Two arms join each comb of a bag gripper to the shaft that swings it.

The shaft's axis is the datum, with x running down the comb:

- Shaft 25 mm, with an 8 mm cross hole along x for a pin 50 mm long.
- Two bars, 20 mm square, run parallel to the shaft with their middles at x = 51 and 135. Their outer faces lie in one plane, 7 mm outward of the axis, and have an M8 thread where the arm crosses.
- A collar on the shaft touches the arm's side 10 mm from its middle.
- Moment about the shaft: 34 N m from a bag in a hard lift, 75 N m when the comb stalls against an obstacle.
- The robot carries it, so mass matters.
- Cement dust; 800 a year.

The bars' faces fix where the arm lies: its shank runs straight from the hub with its underside 7 mm outward of the axis, flat against both bars. The hub has a radius of 25 mm, so the 50 mm pin fills it from side to side, and the shank ends level with the hub at 25 mm. That makes it 18 mm deep.

The weakest place is the 9 mm screw hole at the upper bar, where 11 of the 20 mm width remain. A stall gives 75,000 / (11 × 18² / 6) = 126 MPa there, about half of what 6061-T6 bears before it yields.

Because the profile is the same through its thickness, it is cut by laser from 20 mm plate, which also puts its side against the collar. The shaft's bore and the pin's hole are reamed in a jig. A 9 mm radius fills the corner between hub and shank.

The part in CadQuery (millimetres):

```python
"""Swing arm. X runs down the comb; the bars lie against the shank's underside."""

import math
import cadquery as cq

CLEARANCE = {3: 3.4, 4: 4.5, 5: 5.5, 6: 6.6, 8: 9, 10: 11, 12: 13.5, 16: 17.5, 20: 22}

DOWEL_FIT = 0.02  # a dowel's reamer is this much under its size where it is pressed, and over where it slips
SHAFT = 25
SWING_WIDTH = 20
SWING_HUB = 25
BAR = 20
BARS_AT = (51, 135)
BAR_OFFSET = -3

SWING_UNDER, CROSS_PIN = BAR_OFFSET + BAR / 2, 8 - DOWEL_FIT
BLEND = 9

end = BARS_AT[-1] + BAR / 2 + 3

# centre of the blend between the hub and the shank's underside, and where it touches the hub
blend_y = SWING_UNDER - BLEND
blend_x = math.sqrt((SWING_HUB + BLEND) ** 2 - blend_y**2)
ratio = SWING_HUB / (SWING_HUB + BLEND)
touch = (blend_x * ratio, blend_y * ratio)

arm = (
    cq.Workplane("XY")
    .moveTo(0, SWING_HUB)
    .lineTo(end, SWING_HUB)
    .lineTo(end, SWING_UNDER)
    .lineTo(blend_x, SWING_UNDER)
    .tangentArcPoint(touch, relative=False)
    .threePointArc((-SWING_HUB, 0), (0, SWING_HUB))
    .close()
    .extrude(SWING_WIDTH / 2, both=True)
)

shaft_bore = cq.Workplane("XY").circle((SHAFT + DOWEL_FIT) / 2).extrude(SWING_WIDTH, both=True)
bar_holes = (
    cq.Workplane("XZ")
    .pushPoints([(u, 0) for u in BARS_AT])
    .circle(CLEARANCE[8] / 2)
    .extrude(-(SWING_HUB + 1))
)
pin_hole = cq.Workplane("YZ").circle(CROSS_PIN / 2).extrude(SWING_HUB + 3, both=True)

result = arm.cut(shaft_bore).cut(bar_holes).cut(pin_hole)
```
